The top of a clean-room robot's turning drum must be closed round its drive motor, flush with the rim, by a lid that also carries the motor's cast cover of about 4 kg. With zero on the drum's axis and angles counted from the beam's direction, the opening is 673 mm across, left as sand cast; five spacers with M6 threads stand on a radius of 285 mm at 35, 160, 210, 270 and 325 degrees, their tops 3 mm below the rim; the motor, 180 mm square with a plug that reaches 112 mm from its axis toward 0 degrees, stands 172.5 mm out at 105 degrees. The cast cover is 280 mm square round the motor's axis, and has three M5 threads in its underside, 128 mm from that axis toward 270 degrees, at 75 either way, and 128 mm opposite in the middle; 120 lids are needed a year.

A flat disc is all this needs: 3 mm 5052 sheet, laser cut, which brings the top flush with the rim.

- **Diameter:** 666 mm. A disc of 670 mm would leave about 1.5 mm all round, which is too little: a sand-cast opening of this size may come out 3 mm under size and 1.5 mm off the axis that the spacers are set from, so some lids would jam. The radius of 333 mm drops in even at the worst, where 335 - 1.5 - 0.3 mm of play in the screw holes = 333.2 mm is left. The price is a gap of about 3.5 mm all round, and of up to 6.8 mm on one side where the opening comes out 3 mm over size and 1.5 mm off the axis.
- **Motor opening:** 250 x 198 mm with 40 mm corners. It passes the motor and its plug, and stays under the cast cover, so no gap shows from above.
- **Cover screws:** the opening's edges keep 28 to 30 mm from the M5 holes, enough flat sheet for the cover's bosses to sit on. The screws go in from below, which leaves the cover's top smooth and easy to wipe.
- **Removal:** lid and cast cover are joined first and lift off as one after five M6 screws.

CAD program (build123d, mm):

```python
"""Drum cover."""

import math
from build123d import *

CLEAR = {3: 3.4, 4: 4.5, 5: 5.5, 6: 6.6, 8: 9, 10: 11, 12: 13.5, 16: 17.5, 20: 22}
UP = Rot(0, 0, 0)
ADD = Mode.ADD
CUT = Mode.SUBTRACT


def ring(d, count, start=0, centre=(0, 0)):
    turns = [math.radians(start + 360 * k / count) for k in range(count)]
    return [(centre[0] + d / 2 * math.cos(a), centre[1] + d / 2 * math.sin(a)) for a in turns]


def polar(radius, angle):
    return ring(2 * radius, 1, angle)[0]


def both(*sizes, about=0):
    return [about + way * size for size in sizes for way in (-1, 1)]


def at(points, z, way=UP):
    return [Pos(x, y, z) * way for x, y in points]


GEAR_MODULE = 2.5
GEAR_TEETH = 113
SWING_TEETH = 25
SWING_MOTOR_ANGLE = 105
SWING_MOTOR_AT = polar(GEAR_MODULE * (GEAR_TEETH + SWING_TEETH) / 2, SWING_MOTOR_ANGLE)
DRUM_D = 710
TOP_COVER_T = 3
TOP_COVER_HOLES = [polar(285, a) for a in (35, 160, 210, 270, 325)]


def disc(d, z0, z1, centres=((0, 0),), mode=ADD):
    with Locations(*at(centres, (z0 + z1) / 2)):
        Cylinder(d / 2, abs(z1 - z0), mode=mode)


def peg(places, d, length, mode=ADD):
    """A cylinder from each place along its -z."""
    with Locations(*places):
        Cylinder(d / 2, length, align=(Align.CENTER, Align.CENTER, Align.MAX), mode=mode)


def hole(places, d, depth):
    peg(places, d, depth, CUT)


def outline(points, radius=0, plane=Plane.XY):
    """A polygon with rounded corners."""
    area = sum(a[0] * b[1] - a[1] * b[0] for a, b in zip(points, points[1:] + points[:1]))
    with BuildSketch(plane) as sketch:
        Polygon(*(points if area > 0 else points[::-1]), align=None)
        if radius:
            fillet(sketch.vertices(), radius)
    return sketch.sketch


def oblong(xs, ys, radius=0, z=0):
    return outline([(xs[0], ys[0]), (xs[1], ys[0]), (xs[1], ys[1]), (xs[0], ys[1])], radius, Plane.XY.offset(z))


def slab(xs, ys, zs, radius=0, mode=ADD, draft=0):
    """A box with round upright edges, from zs[0] to zs[1], narrowing by the draft."""
    drawn(oblong(xs, ys, radius), zs[0], zs[1], draft, mode)


def drawn(sketch, z0, z1, draft=0, mode=ADD):
    """Extrudes a sketch of the XY plane from z0 to z1, narrowing by the draft."""
    face = sketch.face().moved(Pos(0, 0, z0))
    face = face if face.normal_at().Z * (z1 - z0) > 0 else -face
    extrude(face, amount=abs(z1 - z0), taper=draft, mode=mode)


MOTOR_HOOD_SCREWS = [(-75, -128), (75, -128), (0, 128)]

x, y = SWING_MOTOR_AT
with BuildPart() as part:
    disc(DRUM_D - 44, 0, TOP_COVER_T)  # drops in though the drum's cast opening be 3 under size and 1.5 off the axis
    slab(both(125, about=x), (y - 100, y + 98), (0, TOP_COVER_T), 40, CUT)
    hole(at(TOP_COVER_HOLES, TOP_COVER_T), CLEAR[6], TOP_COVER_T)
    hole(at([(x + u, y + v) for u, v in MOTOR_HOOD_SCREWS], TOP_COVER_T), CLEAR[5], TOP_COVER_T)

result = part.part
```
